A spraying drone of 92 kg stands on tube legs. This part joins the front right leg to the frame above it.

Datum: centre of the leg tube's upper end, z down the leg.
- Leg: tube 25 mm outside, 2 mm wall, with a 5.5 mm cross hole running fore and aft at z = 28.
- Frame: a flat underside 7.2 mm above the datum on the leg's axis, 7° off square to the leg and rising inboard. It ends about 10 mm outboard of the axis and about 3 mm aft of it.
- Two M5 threads in that face: 31.3 mm inboard and 16.6 mm forward, and 61.0 mm inboard and 17.4 mm forward.
- Load: 900 N straight up at the foot, which is 56 mm outboard and 31 mm aft of the datum and about 460 mm below.
- Fertiliser and spray mist; 30,000 a year.

The upward push at the foot tries to tip the joint outward, so it needs a long grip on the tube and screws well inboard. At 30,000 a year a die casting in A380 gives cup, flange and rib in one piece, and paint protects it.

The cup is bored 25.1 mm for 60 mm. The foot's 900 N × 64 mm = 58 N m then becomes about 1.4 kN at each end of the grip, taken 40 mm apart. The tube's wall stands on the cup's floor, 6 to 9 mm thick, so the cross bolt need not carry the landing. The floor is closed, because the frame stops 3 mm behind the leg's axis: a 21 mm bore through it would leave a shoulder for the tube too, but its rear third would lie open upward, and spray and rinse water could run down into the leg.

The flange is 8 mm thick and cut to the frame's 7°. The foot lies beyond its outer and rear edges, so a landing pulls on both M5 screws; they stand about 41 and 71 mm from the outer edge, but only 19 mm ahead of the frame's rear edge. Tipping over that edge pulls them with about 1.3 kN together, which two M5 screws hold easily. A gusset, about 4 mm thick at the flange and 3 mm at its lower end, runs from the flange to about 42 mm down the cup and stiffens the reach between them. Outer walls have draft; only the bore and holes are machined.

The model, in CadQuery:

```python
"""Front right socket."""

from math import cos, radians
import cadquery as cq

ARM_LENGTH = 763  # from the fold to the rotor axis
POD_AT = (842, 722, 520)
ARM_SWEEP = 33  # from the x axis
ARM_RISE = 0.8
FOLD_SKEW = 12  # of the hinge pins, about the tube
FOLD_PIN = (0, -18)  # in the arm: x along the tube, y toward the latch
DRAFT = 1

# the fold hinge, z along its pin
HINGE = cq.Plane(
    cq.Location(POD_AT, (0, 0, ARM_SWEEP))
    * cq.Location((0, 0, 0), (0, -ARM_RISE, 0))
    * cq.Location((0, 0, 0), (FOLD_SKEW, 0, 0))
    * cq.Location((FOLD_PIN[0] - ARM_LENGTH, FOLD_PIN[1], 0))
)

# An end member of the frame: midway between its hinge pins, y square to both and away from the tank.
MEMBER = cq.Plane(
    origin=(0, HINGE.origin.y, HINGE.origin.z),
    xDir=(1, 0, 0),
    normal=(0, HINGE.zDir.y, HINGE.zDir.z),
)
CLEAR = {3: 3.4, 4: 4.5, 5: 5.5, 6: 6.6}
WEB_Y = 4
FLANGE_Z = 37
SOCKET_SCREWS = (142, 112)  # x, under the lower flange
FLANGE_SCREW_Y = 23

# On the drafted outer face of the lower flange, z outward.
FLANGE = (
    cq.Location((0, WEB_Y, -FLANGE_Z), (DRAFT, 0, 0))
    * cq.Location((0, FLANGE_SCREW_Y - WEB_Y, 0), (0, 180, 0))
)

LEG_D = 25
LEG_LEAN = 7.1
LEG_TRACK = 465
FOOT_H = 17
LEG_TOP, LEG_KNEE = (307, 467), (372, 149)  # y, z in the loop
SOCKET_DEPTH, SOCKET_PLATE, LEG_BOLT = 60, 8, 28

# The end of the loop's tube, z down along the leg.
LEG = cq.Location(
    (LEG_TRACK / 2, 0, FOOT_H * (1 - cos(radians(LEG_LEAN)))), (0, -LEG_LEAN, 0)
) * cq.Location(
    cq.Plane(
        origin=(0, *LEG_TOP),
        xDir=(1, 0, 0),
        normal=(0, LEG_KNEE[0] - LEG_TOP[0], LEG_KNEE[1] - LEG_TOP[1]),
    )
)

# The member's underside, as the leg's socket sees it; z points down and x inboard.
seat = cq.Plane(LEG.inverse * cq.Location(MEMBER) * FLANGE)
screws = [(-x, 0) for x in SOCKET_SCREWS]

# How far the socket's flange reaches inboard, and the line of its screws.
last = seat.toWorldCoords((-SOCKET_SCREWS[1], 0, 0))
reach, row = round(last.x - 9), round(last.y)

# A cup for the leg, with a flange that is screwed up against the end member.
flange = (
    cq.Workplane("XY", origin=((reach + 10) / 2, row / 2, -40))
    .placeSketch(cq.Sketch().rect(10 - reach, 26 - row).vertices().fillet(5))
    .extrude(80, taper=0.55)
    .cut(cq.Workplane(seat).workplane(offset=SOCKET_PLATE).rect(600, 600).extrude(100))
)

cup = (
    cq.Workplane("XY", origin=(0, 0, -40))
    .circle(35.5 / 2)
    .extrude(SOCKET_DEPTH + 40, taper=DRAFT)
)

# gusset
rib = row + 8.5
gusset = (
    cq.Workplane("XY", origin=(reach / 2, rib, -40))
    .rect(-reach, 5)
    .extrude(SOCKET_DEPTH + 40, taper=0.7)
    .intersect(
        cq.Workplane("XZ")
        .polyline([(reach + 2, -40), (reach + 3, -18), (0, SOCKET_DEPTH - 2), (0, -40)])
        .close()
        .extrude(50, both=True)
    )
)

socket = (
    flange.union(cup)
    .union(gusset)
    .cut(cq.Workplane(seat).rect(600, 600).extrude(-100))
)

# blind: the leg stands on the floor, which keeps water out of it
socket = socket.cut(cq.Workplane("XY").circle((LEG_D + 0.1) / 2).extrude(SOCKET_DEPTH))
socket = socket.cut(
    cq.Workplane("XZ", origin=(0, 0, LEG_BOLT)).circle(CLEAR[5] / 2).extrude(20, both=True)
)
socket = socket.cut(
    cq.Workplane(seat).pushPoints(screws).circle(CLEAR[5] / 2).extrude(SOCKET_PLATE)
)

result = socket
```
